The 36 wire ends of a motor's 18 coils have to be joined: six coils in series for each phase, and the three phases in star. Design the ring that does it, at the rear of the winding. Angles are seen from the shaft's front end.

- Wire ends: 0.85 mm, parallel to the shaft, at radius 27.4 and 40.9, every 20° from 0°.
- Every third coil belongs to the same phase, and all 18 are wound the same way.
- Locating pegs on the coil former: 1.9 mm at radius 42.4, at -10°, -130° and -230°.
- Three 1 mm² phase leads are soldered in near the coils at 100°, 120° and 140°.
- Two sensor leads, 1.1 mm each, pass through side by side at radius 35, 90°.
- Earthed metal: a 90 mm bore around it and a 46 mm hub just behind it. Live copper keeps 3 mm of air to both.
- 5.4 A continuous and 16.5 A peak with hot magnets, from a 565 V link; winding at up to 131 °C.
- 5,000 a year.

A printed board replaces hand-made wire joints with rows of plain solder points. It is FR4, 1.6 mm thick, in a high-temperature laminate with two layers of heavy copper for the 16.5 A.

The ring runs from 51.8 to 88.8 mm in diameter, so it passes the 90 mm bore and still has material on both sides of the wire holes. The outer wires end up 3.7 mm from the bore, wire to metal, which leaves room for a small pad within the 3 mm rule.

Wire holes are 1.2 mm, wide enough for 36 ends to enter together once the three 2 mm peg holes have centred the board. The phase leads get 1.5 mm holes at radius 28, each 7° beside its coil's end. One 5 mm hole lets both sensor leads through.

CAD program (OpenSCAD, mm):

```openscad
// Star board. Joins six coils in series for each phase, and the phases in star. Its copper is not drawn.

$fn = 96;

SLOTS = 18;
SLOT_ANGLE = 360 / SLOTS;
PEG_AT = 42.4;
PEG_HOLE = 2;
BOARD_PEG_ANGLES = [10, 130, 230];
COIL_ENDS = [27.4, 40.9];  // their pads keep 3 of air to the housing and to the shield's hub (IEC 60664-1)
PTC_AT = 35;
BOARD_D = [51.8, 88.8];
BOARD_T = 1.6;
COIL_HOLE = 1.2;
FIRST_COIL = 5;  // the tooth on which phase U begins
LEAD_PAD = [28, -7, 1.5];  // radius, degrees from its coil, hole
PTC_ANGLE = (FIRST_COIL - 0.5) * SLOT_ANGLE;
PTC_HOLE = 5;

module polar(radius, degrees) {
    rotate(degrees) translate([radius, 0]) children();
}

linear_extrude(BOARD_T)
    difference() {
        circle(d = BOARD_D[1], $fn = 360);
        circle(d = BOARD_D[0], $fn = 360);
        for (r = COIL_ENDS, k = [0 : SLOTS - 1])
            polar(r, k * SLOT_ANGLE) circle(d = COIL_HOLE);
        for (k = [0 : 2])
            polar(LEAD_PAD[0], (FIRST_COIL + k) * SLOT_ANGLE + LEAD_PAD[1]) circle(d = LEAD_PAD[2]);
        polar(PTC_AT, PTC_ANGLE) circle(d = PTC_HOLE);
        for (a = BOARD_PEG_ANGLES)
            polar(PEG_AT, -a) circle(d = PEG_HOLE);
    }
```
